A small security camera tilts inside its head, driven by a stepper. This is the driven wheel, fixed to the tilting part. Distances run outward along the tilt axis from the face it sits on.

- The face is a 22 mm plastic boss with a 7.9 mm axle stub in its middle and two pilot holes for 2.2 mm screws, 7.5 mm each side of the axis.
- The brass pinion has 17 teeth, module 0.5, 20 degree pressure angle. Its axis is 21.25 mm away and its teeth cover 0 to 3.5 mm.
- A fixed cheek begins at 4.5 mm. Nothing may touch it.

The drive gives at most 0.1 N·m on the tilt axis, through 113 degrees of travel. The printed housing sets the centre distance, so expect some error. It must run quietly and dry. One per robot, 200 a year.

The centre distance fixes the tooth count: 2 × 21.25/0.5 - 17 = 68, a ratio of 4:1. Acetal runs quietly on brass without grease. The blank is turned and drilled, then hobbed.

At 0.1 N·m the tooth force is 0.1/0.017 = 5.9 N. On a 3.5 mm face that bends a tooth with about 5.9/(3.5 × 0.5 × 0.43) = 8 MPa, light for acetal. Each tooth is 0.08 mm thin, so the mesh does not bind if the printed centres come out close.

An 8 mm bore fits over the axle stub. A 22 mm recess leaves a 1.5 mm web with two 2.4 mm screw holes, so the 1.8 mm high screw heads sink below the outer face. That keeps a full 1 mm to the cheek. The rim round the recess is still 5.4 mm thick under the teeth.

CAD program (build123d, mm):

```python
"""Tilt gear."""

from math import acos, cos, degrees, pi, radians, sin, tan
from build123d import *

def polar(r, angle):
    return r * cos(radians(angle)), r * sin(radians(angle))


def both(points):
    """The points and their mirror images across the first axis."""
    return [(x, side * y) for x, y in points for side in (-1, 1)]


TILT_GEARS = (0.5, 68, 17)
BACKLASH = 0.16
ADD = Mode.ADD
CUT = Mode.SUBTRACT
CLEAR = {2: 2.4, 2.5: 2.9, 3: 3.4, 4: 4.5, 5: 5.5, 6: 6.6}  # ISO 273 clearance holes
MIDDLE = [(0, 0)]


def rod(d, z0, z1, at=MIDDLE, on=Plane.XY, mode=ADD):
    with BuildSketch(on.offset(z0)) as sketch, Locations(*at):
        Circle(d / 2)
    extrude(sketch.sketch, z1 - z0, dir=on.z_dir, mode=mode)


def bore(d, z0, z1, at=MIDDLE, on=Plane.XY):
    rod(d, z0, z1, at, on, CUT)


def gear(module, count, z0, z1):
    """Involute spur teeth of 20 degrees, one of them on +X."""
    pitch = module * count / 2
    base, root, tip = pitch * cos(radians(20)), pitch - 1.25 * module, pitch + module
    involute = lambda r: tan(a := acos(min(base / r, 1))) - a
    half = lambda r: degrees((pi / 2 - BACKLASH) * module / (2 * pitch) + involute(pitch) - involute(r))
    radii = [max(base, root), pitch, tip]
    with BuildLine(mode=Mode.PRIVATE) as tooth:
        for side in (-1, 1):
            ThreePointArc(*[polar(r, side * half(r)) for r in radii])
            if base > root:
                Line(polar(root, side * half(root)), polar(base, side * half(base)))
        Line(polar(tip, -half(tip)), polar(tip, half(tip)))
        Line(polar(root, half(root)), polar(root, 360 / count - half(root)))
    extrude(Face(Wire([Pos(0, 0, z0) * Rot(0, 0, 360 * k / count) * e for k in range(count) for e in tooth.edges()])), z1 - z0, dir=(0, 0, 1))


TILT_FACE = 3.5
BALL_AXLE = 8
TILT_HUB_D, TILT_WEB, TILT_GEAR_SCREWS = 22, 1.5, both([(0, 7.5)])

with BuildPart() as part:
    gear(*TILT_GEARS[:2], 0, TILT_FACE)
    bore(BALL_AXLE, 0, TILT_FACE)
    bore(TILT_HUB_D, TILT_WEB, TILT_FACE)
    bore(CLEAR[2], 0, TILT_WEB, TILT_GEAR_SCREWS)

result = part.part
```
